Each end of the platform has an equipment cabinet, and this is the wall between it and the drive bay. It also ties the two long webs together as the last cross member.

Measured from the platform's centreline, plus to the right as seen from the cabinet, and from the floor:
- web faces at ±588 mm, bottom plate's top at 137 mm, cabinet roof's underside at 544 mm;
- two sealed cable entries, each for a 200 × 80 mm round-ended slot in 12 mm plate, at ±390 mm and 485 mm high;
- in one cabinet, a device rail on M5 screws at ±380 mm, 320 mm high, with about 4 kg on it;
- in the same cabinet, two circuit boards centred at ±180 mm and 450 mm high, on M4 studs 8 mm long, 98 × 68 mm apart;
- in the other cabinet, a 1.8 kg charger on M5 screws at −340 and −120 mm, 310 mm high.

Dust and dripping water must stay out of the cabinet. We need 12 a year.

Twelve pieces a year don't justify two drawings, so one plate carries the hole patterns for both cabinets. Either end can take it. The price is that the M4 and M5 threads which a cabinet doesn't use go right through, and must be closed with sealant against dust.

The plate is S355, laser-cut to 1,176 × 407 mm, and fills the space between webs, bottom plate and roof. It is welded in place and painted.

The cable entries ask for 12 mm. That thickness also gives an M5 thread 2.4 diameters and fully holds the 8 mm studs of the boards. Rail, charger and boards therefore screw straight to the wall, without a separate mounting panel.

The slots lie high and outboard. They leave 19 mm of plate under the roof, and 55 mm between slot and circuit board. The tall section below them, broken only by small threads, ties the webs.

CAD program (CadQuery, mm):

```python
"""Bulkhead. The last cross beam, and the mounting plate of a cabinet

Drawn lying flat: x from the platform's centreline, y the height above the floor; the face at z = 12 looks into the cabinet.
"""

import cadquery as cq

PLATE = 12
NOSE_X = 600
BELLY_Z = 125
FLOOR_Z = BELLY_Z + PLATE
WEB_X = NOSE_X - PLATE
WINDOW = (200, 80)
WINDOW_X = 390
ENTRY_Z = 485
ROOF_Z = 544
DIN_Z = 320
DIN_SCREWS = 380
BOARD_HOLES = (49, 34)
BOARD_X = 180
BOARD_Z = 450
CHARGER_AT = (-230, 310)
CHARGER_SCREWS = 110


def mirrored(x, y):
    """Four places about a centre: upper right, lower right, lower left, upper left."""
    return [(x, y), (x, -y), (-x, -y), (-x, y)]


SPACERS = [(s * BOARD_X + x, BOARD_Z + z) for s in (1, -1) for x, z in mirrored(*BOARD_HOLES)]

result = (
    cq.Workplane("XY")
    .pushPoints([(0, (FLOOR_Z + ROOF_Z) / 2)])
    .rect(2 * WEB_X, ROOF_Z - FLOOR_Z)
    .pushPoints([(s * WINDOW_X, ENTRY_Z) for s in (1, -1)])
    .slot2D(*WINDOW)
    .pushPoints([(s * DIN_SCREWS, DIN_Z) for s in (1, -1)])
    .circle(5 / 2)
    .pushPoints([(CHARGER_AT[0] + s * CHARGER_SCREWS, CHARGER_AT[1]) for s in (1, -1)])
    .circle(5 / 2)
    .pushPoints(SPACERS)
    .circle(4 / 2)
    .extrude(PLATE)
)
```
